Top half of an air chamber: it encloses and cools the air, guides a piston and carries a post. Its working must be visible. Datum: centre of its foot, z up.

- Foot: tape ring, 94 to 100 mm.
- Inside: a loose foam disc, 88 mm across, whose top face rises to z = 10.7. Stop it there, with air free to reach the piston.
- Piston: aluminium, 10.97 mm, 12 mm long, runs dry on the centre line. Its underside moves between z = 12 and 21.
- Post: tube 12.5 mm outside, 25 mm from centre, foot at z = 14.5. Bore 8.5 mm, narrowing 0.5° a side, with a 0.5 mm chamfer at its mouth and a slot 1.75 wide, 0.8 deep and 6.3 high facing the centre.
- Wheel: passes 9.7 mm from the centre line, above z = 25.

Loads: 50 N sideways 53 mm up the post; 30 N at the top of the piston's guide. Inside air may approach 95 °C. Quantity: 50,000 a year.

Clear polycarbonate shows the working, takes the heat and lets one moulding do every job. The cylinder is part of it, so there is no glue joint to leak or stand crooked. It is reamed to 11 H7 after moulding.

The cylinder ends at z = 41, 8 mm above the piston's highest point. Its foot is 14.2 mm outside: 30 × 27 / 180 = 4.5 MPa. It narrows upwards by 0.5° a side for the mould.

The wall is 3 mm and the top 2.5 mm, near enough to fill evenly. The ceiling lies at z = 11.5, and six pips 0.8 mm high stop the foam disc and keep the bore open.

For the post there is a 12 mm spigot, 8.25 mm at its root, with a key 1.5 mm wide that sets the direction. It is cored from below against sinking, and a 24 mm pad thickens the top under it. Low ribs surround the cylinder.

CAD program (CadQuery, mm):

```python
"""Cover."""

from math import radians, tan
import cadquery as cq

DRAFT, RIB_DRAFT = 1, 5  # the cover's wall and the spigot's core lean by the draft
SLOPE = tan(radians(DRAFT))
LEAD_IN = 0.3
BASE_D = 100
COVER_H = 14.5
COVER_WALL = 3
COVER_TOP = 2.5
COVER_EDGE = 0.8
FIELD_D, FIELD_DEPTH = 85, 0.5  # sunk field inside the rim
CYLINDER_D, CYLINDER_H, CYLINDER_DRAFT, CYLINDER_ROOT = 14.2, 27, 0.5, 0.8  # the diameter is at its foot
BORE, BORE_MOUTH = 11, 0.6  # reamed H7
RIBS, RIB_W, RIB_REACH = 12, 1.2, 13  # round the cylinder
PIPS, PIP_CIRCLE, PIP_D, PIP_H = 6, 70, 2, 0.8  # upper stop of the foam disc, which keeps the bore open
PAD_D, PAD_UNDER = 24, 0.3  # thickens the top where the post stands
SPIGOT_H, SPIGOT_CORE, SPIGOT_PLAY, SPIGOT_ROOT = 12, 4, 0.25, 0.5  # inside the post, bonded over its length with clear acrylic glue
KEY_W, KEY_H, KEY_L = 1.5, 0.8, 6  # sets the post's direction
POST_Y = -25
POST_BORE = 8.5
POST_BORE_DRAFT = 0.5
FIELD_H = COVER_H - FIELD_DEPTH
CEILING_H = FIELD_H - COVER_TOP
MOUTH_H = FIELD_H + CYLINDER_H

outside, inside = BASE_D / 2, BASE_D / 2 - COVER_WALL
under_rim = COVER_H - COVER_TOP
foot, spigot = CYLINDER_D / 2, (POST_BORE - SPIGOT_PLAY) / 2

section = (
    cq.Sketch()
    .polygon([
        (inside, 0), (outside, 0), (outside - COVER_H * SLOPE, COVER_H),
        (FIELD_D / 2 + FIELD_DEPTH, COVER_H), (FIELD_D / 2, FIELD_H),
        (foot, FIELD_H), (foot - CYLINDER_H * tan(radians(CYLINDER_DRAFT)), MOUTH_H), (BORE / 2, MOUTH_H),
        (BORE / 2, CEILING_H), (FIELD_D / 2 + FIELD_DEPTH, CEILING_H),
        (FIELD_D / 2 + 2 * FIELD_DEPTH, under_rim), (inside - under_rim * SLOPE, under_rim), (inside, 0),
    ])
    .vertices(cq.selectors.BoxSelector((inside - 1, 1, -1), (outside + 1, COVER_H + 1, 1)))
    .fillet(COVER_EDGE)
    .reset()
    .vertices(cq.selectors.NearestToPointSelector((foot, FIELD_H, 0)))
    .fillet(CYLINDER_ROOT)
    .reset()
    .vertices(cq.selectors.NearestToPointSelector((BORE / 2, MOUTH_H, 0)))
    .chamfer(BORE_MOUTH)
    .reset()
)
cover = cq.Workplane("XZ").placeSketch(section).revolve(360, (0, 0), (0, 1))

rib_l = RIB_REACH - (BORE + CYLINDER_D) / 4
ribs = (
    cq.Workplane("XY", origin=(0, 0, FIELD_H))
    .polarArray(RIB_REACH - rib_l / 2, 0, 360, RIBS)
    .rect(rib_l, RIB_W)
    .extrude(FIELD_DEPTH, taper=RIB_DRAFT)
)
pips = (
    cq.Workplane("XY", origin=(0, 0, CEILING_H))
    .polarArray(PIP_CIRCLE / 2, 0, 360, PIPS)
    .circle(PIP_D / 2)
    .extrude(-PIP_H, taper=RIB_DRAFT)
)

# pad and keyed spigot for the post, cored from below
root, tip = (spigot, COVER_H), (spigot - SPIGOT_H * tan(radians(POST_BORE_DRAFT)), COVER_H + SPIGOT_H)
section = (
    cq.Sketch()
    .polygon([
        (0, CEILING_H - PAD_UNDER), (PAD_D / 2, CEILING_H - PAD_UNDER), (PAD_D / 2 + PAD_UNDER, CEILING_H),
        (PAD_D / 2 + FIELD_DEPTH, FIELD_H), (PAD_D / 2, COVER_H),
        root, tip, (0, COVER_H + SPIGOT_H), (0, CEILING_H - PAD_UNDER),
    ])
    .vertices(cq.selectors.NearestToPointSelector((*root, 0)))
    .fillet(SPIGOT_ROOT)
    .reset()
    .vertices(cq.selectors.NearestToPointSelector((*tip, 0)))
    .chamfer(LEAD_IN)
    .reset()
)
post_seat = cq.Workplane("XZ", origin=(0, POST_Y, 0)).placeSketch(section).revolve(360, (0, 0), (0, 1))
key = (
    cq.Workplane("XY", origin=(0, POST_Y, COVER_H))
    .center(0, (spigot + KEY_H) / 2)
    .rect(KEY_W, spigot + KEY_H)
    .extrude(KEY_L, taper=POST_BORE_DRAFT)
)
core = (
    cq.Workplane("XY", origin=(0, POST_Y, CEILING_H - PAD_UNDER))
    .circle(SPIGOT_CORE / 2)
    .extrude(SPIGOT_H + FIELD_DEPTH + PAD_UNDER, taper=DRAFT)
)

result = cover.union(ribs).union(pips).union(post_seat).union(key).cut(core)
```
